- A corner post of the battery box under a drone. Four of them hang the floor from the frame.
- Datum: the floor's top face.
- The frame's lower plate is 98.5 mm above it and takes an M3 screw from above.
- An M3 stud for the removable floor goes 7 mm into the post's foot.
- Panels 1.5 mm thick bear on the two outer faces and are held by M3 x 6 screws. One of the four is a door, which crews open many times a day.
- The battery, 76 mm wide, slides out between the two rear posts, which stand 144 mm apart on centres.
- Floor, battery and tool weigh about 3.6 kg. At 3 g that is 106 N over the four posts.
- Splashes and vibration.
- 800 a year; one design for all corners.

With 106 N over four posts, each pulls about 27 N. Threads decide the section, not strength. A 6 x 8 mm flat bar in 6061-T6 leaves 1.5 mm beside an M3 thread at its narrowest.

The door's thread, 87 mm above the floor, would not last in bare aluminium, which wears under a steel screw that is turned many times a day. That hole therefore takes a stainless wire thread insert, M3 x 4.5 mm, set from one of the 6 mm wide faces. All posts get it, and each is turned so that this face meets its end panel. The hole's thread for the insert is 3.65 mm across, which leaves 1.2 mm beside it and 2.7 mm to the side panel's thread below.

Each post is a 98.5 mm length, sawn, then drilled and tapped in a jig. The insert is wound in last. The foot is tapped 8 mm deep for the stud, the head 6.5 mm deep for the screw from the plate.

All the panel holes are tapped right through, and those for the sides take a screw from either end, so the same post, turned to suit, fits any corner. Those for the end panels are 22 and 87 mm above the floor, those for the sides 16 and 81 mm. The 6 mm offset leaves 3 mm of metal between crossing holes, 2.7 mm at the insert, and stops the screws from meeting. All of them stay clear of the threads in the ends.

The part in CadQuery (millimetres):

```python
"""Box post. Tapped across both ways and at both ends"""

import math
import cadquery as cq

CLEARANCE = 210  # ground to the underside of the battery box
DECK_TOP = 314
DECK_T = 2.5
DECK_Z = DECK_TOP - DECK_T
FLOOR_T = 3
POST = (6, 8)
BOX_Z = CLEARANCE + FLOOR_T
BOX_H = DECK_Z - BOX_Z
END_SCREWS, SIDE_SCREWS = (22, 87), (16, 81)  # above the floor
POST_THREADS = (8, 6.5)  # depth at the foot and at the head
WIRE_INSERT_D = 3.65  # thread for the M3 x 4.5 wire insert that takes the door's screw

PITCH = {2.5: 0.45, 3: 0.5, 4: 0.7}
POINT = 1 / math.tan(math.radians(59))  # height of a drill's point over its radius


def tapped(d, depth):
    """A blind tapped hole along +z: the thread, two pitches of pilot and the drill's point."""
    r, end = (d - PITCH[d]) / 2, depth + 2 * PITCH[d]
    return (
        cq.Workplane("XZ")
        .polyline([(0, 0), (d / 2, 0), (d / 2, depth), (r, depth), (r, end), (0, end + r * POINT)])
        .close()
        .revolve(360, (0, 0), (0, 1))
    )


def cross_holes(plane, d, heights):
    """Holes right through the post, along the plane's normal."""
    return cq.Workplane(plane).pushPoints([(0, z) for z in heights]).circle(d / 2).extrude(max(POST), both=True)


post = (
    cq.Workplane("XY")
    .box(*POST, BOX_H, centered=(True, True, False))
    .cut(tapped(3, POST_THREADS[0]))
    .cut(tapped(3, POST_THREADS[1]).rotate((0, 0, 0), (1, 0, 0), 180).translate((0, 0, BOX_H)))
    .cut(cross_holes("XZ", 3, END_SCREWS[:1]))
    .cut(cross_holes("YZ", 3, SIDE_SCREWS))
    .cut(cross_holes("XZ", WIRE_INSERT_D, END_SCREWS[1:]))
)

result = post
```
